An RJ45 plug's metal screen has to be earthed to the cast frame of its jack at both sides, through 750 matings, by a part needed 1,000,000 times a year. Take the floor of a shallow pocket in the frame's side wall as the datum: the plug slides along the wall with its screen 0.71 mm above that floor. At the pocket's front end a plastic pad presses on a strip 0.6 mm long and up to 6.2 mm wide, leaving 0.03 mm before it yields to the part; farther in, the room is 3.2 mm wide for the first 2 mm, and the wall then rises to 0.2 to 0.3 mm above the floor over the 9 mm available.

There is 0.71 mm between floor and screen, and the part must give way at every mating, so it is a long, thin arch. It is stamped from 0.06 mm stainless 301 spring strip in a progressive die and nickel plated for contact.

The free arch stands 1.0 mm high, so the plug flattens it by 0.3 mm. I estimate 1.2 N and 900 MPa, which calls for hard spring strip and a test over the matings. The front slope rises at 20 degrees to meet the plug gently; the tail falls at 9 degrees and rests on the wall, where it can slide as the arch flattens.

A foot 6 mm wide and 0.6 mm long makes a T with the 3 mm finger, so the pad holds it and the pocket keeps it from pulling out. The bends have a 0.5 mm radius, eight thicknesses, and start clear of the foot.

The part in CadQuery (millimetres):

```python
"""Shield spring. Lies with its foot on z = 0 and its finger along x."""

import math

import cadquery as cq

SHIELD_T = 0.06
SHIELD_W = 3
SHIELD_R = 0.5
FOOT_L = 0.6
FOOT_H = 6
SHIELD_PATH = [(0.8, 20), (2.6, -29), (4.5, 0)]  # each straight, and the bend that follows it; the tail is drawn into the wall


def strip_section(start, heading, path, thickness, radius):
    """The side view of a bent strip. From its start, each step of the path is a straight and a bend to the left; the last has no bend."""
    x, y = start
    way = math.radians(heading)
    middle = [(x, y, way)]  # the ends of each straight, and the midpoint of each bend
    for length, angle in path:
        x, y = x + length * math.cos(way), y + length * math.sin(way)
        middle.append((x, y, way))
        if angle:
            r = math.copysign(radius + thickness / 2, angle)
            cx, cy = x - r * math.sin(way), y + r * math.cos(way)
            for turn in (way + math.radians(angle) / 2, way + math.radians(angle)):
                x, y = cx + r * math.sin(turn), cy - r * math.cos(turn)
                middle.append((x, y, turn))
            way = turn

    def side(offset):
        return [(px - offset * math.sin(a), py + offset * math.cos(a)) for px, py, a in middle]

    def draw(sketch, points):
        sketch = sketch.lineTo(*points[1])
        for i in range(2, len(points), 3):
            sketch = sketch.threePointArc(points[i], points[i + 1]).lineTo(*points[i + 2])
        return sketch

    left, right = side(thickness / 2), side(-thickness / 2)[::-1]
    section = draw(cq.Workplane("XZ").moveTo(*left[0]), left)
    return draw(section.lineTo(*right[0]), right).close()


spring = strip_section((0, SHIELD_T / 2), 0, SHIELD_PATH, SHIELD_T, SHIELD_R).extrude(SHIELD_W / 2, both=True)
foot = cq.Workplane("XY").box(FOOT_L, FOOT_H, SHIELD_T, centered=(False, True, False))

result = spring.union(foot)
```
